- A see-through red knob on each side of a toy robot's head; decoration, in the style of an old radio dial. It controls nothing, and may turn or stay still.
- The head is made in two halves that close round the knob along its axis.
- Datum: outer face of the head's collar. The hole there is 16 mm across and 1.3 mm deep. Behind it is a groove 17.8 mm across and 1.4 mm wide.
- A child can grip it, so it must stand a pull of 67 N, and drops from 0.9 m.
- Two per robot, 200,000 a year.

Because the head closes round the cap, a flange can hold it without glue or screws. The flange is 17.4 mm across and 1.2 mm thick, and sits in the groove with 0.1 mm of play on each face. Under a 67 N pull it bears on about 37 mm² of the collar, less than 2 MPa.

The shank is 15.8 mm across. Outside the collar the cap tapers to 11.4 mm and stands 7.1 mm out, with a rounded edge. Ten flutes, deepening toward the tip, break up the light like the grip of a dial.

It is moulded in clear red ABS (MABS) in a polished mould, so it needs no finishing. The granules are dried first, or streaks would show. The inside is hollow from the flange side, with walls of about 1.4 mm, thinning to 0.95 mm under the flutes, to avoid sink marks that would show in a clear part. The gate sits on the flange, where the head hides it.

The drop decides the material. A robot of 370 g that falls 0.9 m on the side of its head can land on the cap with about 3 J. Polystyrene is clear and cheap but brittle: it breaks at about 45 MPa and 2% stretch, so the cap's 676 mm³ would take up 0.3 J at most (45 × 0.02 / 2 × 676 = 304 mJ), and such thin walls could split into sharp pieces. Clear ABS yields at about the same stress and stretches some 12% before it breaks. That takes up about ten times as much, 3 J, and the head behind the cap gives too. A blow is never spread so evenly, so drops of the first robots on this side must still prove the thin walls under the flutes.

The part in CadQuery (millimetres):

```python
"""Ear cap, moulded in clear ABS. z = 0 is the flange's inner face, and z points out of the head; the datum, the collar's outer face, is at z = 2.6.
COLLAR_X and EAR_X are measured from the head's middle."""

import cadquery as cq

COLLAR_X = 32.7
EAR_D, EAR_TIP_D, EAR_X, EAR_FLUTES = 15.8, 11.4, 39.8, 10
RIM_LIP, RIM_T, RIM_W, RIM_PLAY = 1.3, 1.2, 0.8, 0.1  # depth of the collar's hole; the flange's thickness, how far it stands out from the shank, and its play
EAR_FOOT = COLLAR_X - RIM_LIP - RIM_PLAY - RIM_T

shank, tip, r = COLLAR_X - EAR_FOOT, EAR_X - EAR_FOOT, EAR_D / 2
section = [(r - 1.4, 0), (r + RIM_W, 0), (r + RIM_W, RIM_T), (r, RIM_T), (r, shank), (EAR_TIP_D / 2, tip), (0, tip), (0, tip - 1.4), (EAR_TIP_D / 2 - 1, tip - 1.4), (r - 1.5, shank)]
cap = (
    cq.Workplane("XZ")
    .polyline(section).close()
    .revolve(360, (0, 0, 0), (0, 1, 0))
    .faces(">Z").edges().fillet(1.6)
)
flute = (
    cq.Workplane(cq.Plane((r + 1.1, 0, shank + 0.2), xDir=(0, 1, 0), normal=(EAR_TIP_D / 2 - r - 0.4, 0, tip - shank)))
    .circle(1.2)
    .extrude(tip)
)
for i in range(EAR_FLUTES):
    cap = cap.cut(flute.rotate((0, 0, 0), (0, 0, 1), i * 360 / EAR_FLUTES))

result = cap
```
